To start a petrol pulse engine, a pump blows air across the mouth of its fuel jet, which draws petrol and breaks it into mist. The same part is the bolt on which the intake's one-way valve is clamped.

Datum: the valve stack's front face, z forward along the air's path.

- Stack: 7.5 mm thick, with an 8.2 mm hole. An M8 lock nut, 9.2 mm high, goes on behind.
- Fuel jet: a 3 mm tube across the path, centred at z 25.5; its mouth lies 1 mm below the axis. The fuel needle comes down across the path into that mouth, and is 1.6 mm thick on the axis.
- Air: 10 l/min, to leave at about 90 m/s. It comes by a soft hose of 5 mm bore from behind.
- The intake narrows to 14 mm at z 20.5. At most a tenth of that area may be blocked.
- It must be held still while the nut is tightened.
- Petrol and damp air. 100 a year.

Bolt, hose tail and nozzle lie on one axis, so the part is turned in one piece. Brass C360 drills cleanly and stands petrol.

The speed sets the outlet: 10 l/min through a 1.5 mm bore leaves at 94 m/s. The tip ends at z 20.5, 3.5 mm short of the fuel tube. The stream's lower edge passes 0.25 mm above its mouth. There the stream strikes the needle, which is as wide as itself, and parts round it. No sum here shows how much petrol that draws: try one jet with the needle in place before the batch is turned.

A 1.5 mm bore through all 48.5 mm would be 32 diameters deep. So a 3.5 mm bore comes 34 mm in from the tail, and only the last 14.5 mm are fine. Each drill then goes about 10 diameters.

Outside, the nozzle tapers from 6 to 3 mm, and blocks 5% of the intake where that is narrowest.

The M8 shank reaches 18.5 mm back, past stack and nut, and ends in a 5 mm tail for the hose. The 13 mm head has two flats, 10 mm apart, for a spanner.

The part in build123d (millimetres):

```python
"""Air jet. The bolt of the diaphragm valve. It blows the starting air at 90 m/s across the fuel jet's mouth, which draws the petrol and breaks it into mist."""

import math
from build123d import *

SIDES = (-1, 1)
EDGE = 0.5


def about(half, middle=0):
    return (middle - half, middle + half)


JET_TAIL = -28
JET_STUD = -18.5
JET_STEP = 6
JET_TIP = 20.5
JET_HEAD, JET_FLATS, JET_BORES = (13, 4), 10, (3.5, 1.5)
CUT = Mode.SUBTRACT


def outline(*points):
    """A face through points. A third number rounds that corner, or chamfers it if negative."""
    corners, edges = [], []
    for k, point in enumerate(points):
        here, size = Vector(*point[:2]), point[2] if len(point) > 2 else 0
        back, on = ((Vector(*points[(k + step) % len(points)][:2]) - here).normalized() for step in (-1, 1))
        half = math.radians(back.get_angle(on)) / 2
        reach = size / math.tan(half) if size > 0 else -size
        corners.append((here + back * reach, here + (back + on).normalized() * (size / math.sin(half) - size) if size > 0 else None, here + on * reach))
    for (start, middle, end), following in zip(corners, corners[1:] + corners[:1]):
        if (end - start).length > 1e-6:
            edges.append(Edge.make_line(start, end) if middle is None else Edge.make_three_point_arc(start, middle, end))
        if (following[0] - end).length > 1e-6:
            edges.append(Edge.make_line(end, following[0]))
    face = Face(Wire(edges))
    return face if face.normal_at().Z > 0 else -face


def contour(*points):
    """The half section of a turned piece, from (radius, z) points."""
    return Plane.XZ * outline(*points)


def oblong(xs, ys, radius=0):
    return outline((xs[0], ys[0], radius), (xs[1], ys[0], radius), (xs[1], ys[1], radius), (xs[0], ys[1], radius))


def rod(d, z0, z1, mode=Mode.ADD):
    with Locations((0, 0, (z0 + z1) / 2)):
        Cylinder(d / 2, abs(z1 - z0), mode=mode)


def block(xs, ys, zs, radius=0, mode=Mode.ADD):
    extrude(Plane.XY.offset(zs[0]) * oblong(xs, ys, radius), zs[1] - zs[0], dir=(0, 0, 1), mode=mode)


def two_flats(width, z0, z1):
    for side in SIDES:
        block(about(20), about(10, side * (width / 2 + 10)), (z0, z1), mode=CUT)


r, top = JET_HEAD[0] / 2, JET_HEAD[1]
with BuildPart() as jet:
    revolve(contour((0, JET_TAIL), (2.5, JET_TAIL, -0.3), (2.5, JET_STUD), (4, JET_STUD, -0.7), (4, 0), (r, 0), (r, top, -EDGE), (3, top), (1.5, JET_TIP), (0, JET_TIP)), Axis.Z)
    rod(JET_BORES[0], JET_TAIL, JET_STEP, CUT)
    rod(JET_BORES[1], JET_STEP, JET_TIP, CUT)
    two_flats(JET_FLATS, 0, top)

result = jet.part
```
